A drone's cargo hatch folds down on two hinges. This is the moving half of one; we need 200 a year.

Datum is the hinge pin, 3 mm across, level with the hatch's lower edge and 5.5 mm outside the pod's skin. The fixed half grips the pin in two knuckles with 24.4 mm between them. Its plate lies below the pin, from 5.7 to 24 mm down, with its outer face 2.5 mm inward of the pin's axis.

The hatch is a formed ASA panel that curves away upward with a radius of about 130 mm. It can't take a screw without leaking.

It must open to 95 degrees and stop there by itself, so that its knob stays off the ground. Someone may then press on its free edge, 174 mm from the pin, with 10 N; the two hinges share that. Rain and salt spray.

The hatch needs a hinge that also stops it, fixed without holes. So the leaf has a broad pad for glue and a stop of its own.

The pad is 40 mm wide and runs from 9 to 36 mm above the pin. Its inner face follows the hatch's curve, while the outside is flat. A tapered web joins it to a knuckle 10 mm across and 24 mm wide, which has 0.2 mm of play at each side. The bore is 3.3 mm, so the leaf turns freely on the pin.

With the hatch shut, a lug points outward from the knuckle, to 12 mm from the pin's axis. At 95 degrees it lands flat on the fixed plate. The press on the open hatch gives 10 x 0.174 / 2 = 0.87 N m for each hinge. On a lug 24 mm wide and 6.5 mm thick that is about 5 MPa.

Curved pad, knuckle and angled lug come out together in sintered PA12. Paint covers all but the bore and the pad's inner face: the glue must grip bare PA12, or it holds only as well as the paint.

The part in CadQuery (millimetres):

```python
"""Hinge leaf. Its lug lands on the base when the hatch is open.

The origin lies on the pod's skin, 5.5 mm inward of the pin's axis; x runs along the pin, y up the flank, z outward.
"""

import math
import cadquery as cq

SEAM = 0.09  # the bond line between pad and hatch
POD_BOTTOM, POD_TOP = 6, 276
POD_HALF = 110
HATCH_Z = (54, 228)
HATCH_SWING, KNUCKLE_UP, LEAF, KNUCKLE, HINGE_PIN = 95, 5.5, (40, 24, 3), (10, 24), 3

middle, high = (POD_TOP + POD_BOTTOM) / 2, (POD_TOP - POD_BOTTOM) / 2


def block(x, y, z):
    """A box between three pairs of limits."""
    size = [v[1] - v[0] for v in (x, y, z)]
    return cq.Workplane("XY", origin=(x[0], y[0], z[0])).box(*size, centered=False)


def peg(d, start, end):
    """A cylinder along the pin's axis."""
    return cq.Workplane("YZ", origin=(start, 0, KNUCKLE_UP)).circle(d / 2).extrude(end - start)


def pod_y(z):
    return POD_HALF * math.sqrt(max(1 - ((z - middle) / high) ** 2, 0))


def flank(z, inset):
    """The pod round a fitting, in that fitting's frame. Its section is a constant ellipse here."""
    tilt = math.atan2(pod_y(z + 1) - pod_y(z - 1), 2)
    out, up = -pod_y(z), middle - z  # from the fitting to the pod's middle
    return (
        cq.Workplane("YZ", origin=(-35, 0, 0))
        .center(
            up * math.cos(tilt) + out * math.sin(tilt),
            out * math.cos(tilt) - up * math.sin(tilt),
        )
        .ellipse(high - inset, POD_HALF - inset, rotation_angle=-math.degrees(tilt))
        .extrude(70)
    )


wide, long, thick = LEAF
half = KNUCKLE[1] / 2

leaf = block((-wide / 2, wide / 2), (9, long + 12), (-6, thick - 1.5))
web = (
    cq.Workplane("YZ", origin=(-half, 0, 0))
    .polyline([(0, 0.5), (long + 8, -1), (long + 8, thick - 1.6), (0, KNUCKLE_UP + 3)])
    .close()
    .extrude(2 * half)
)
lug = (
    block((-half, half), (-12, 0), (thick - KNUCKLE_UP, 4))
    .rotate((0, 0, 0), (1, 0, 0), -HATCH_SWING)
    .translate((0, 0, KNUCKLE_UP))
)

result = (
    leaf.union(web)
    .union(peg(KNUCKLE[0], -half, half))
    .union(lug)
    .cut(flank(HATCH_Z[0], -SEAM))
    .cut(peg(HINGE_PIN + 0.3, -wide, wide))
)
```
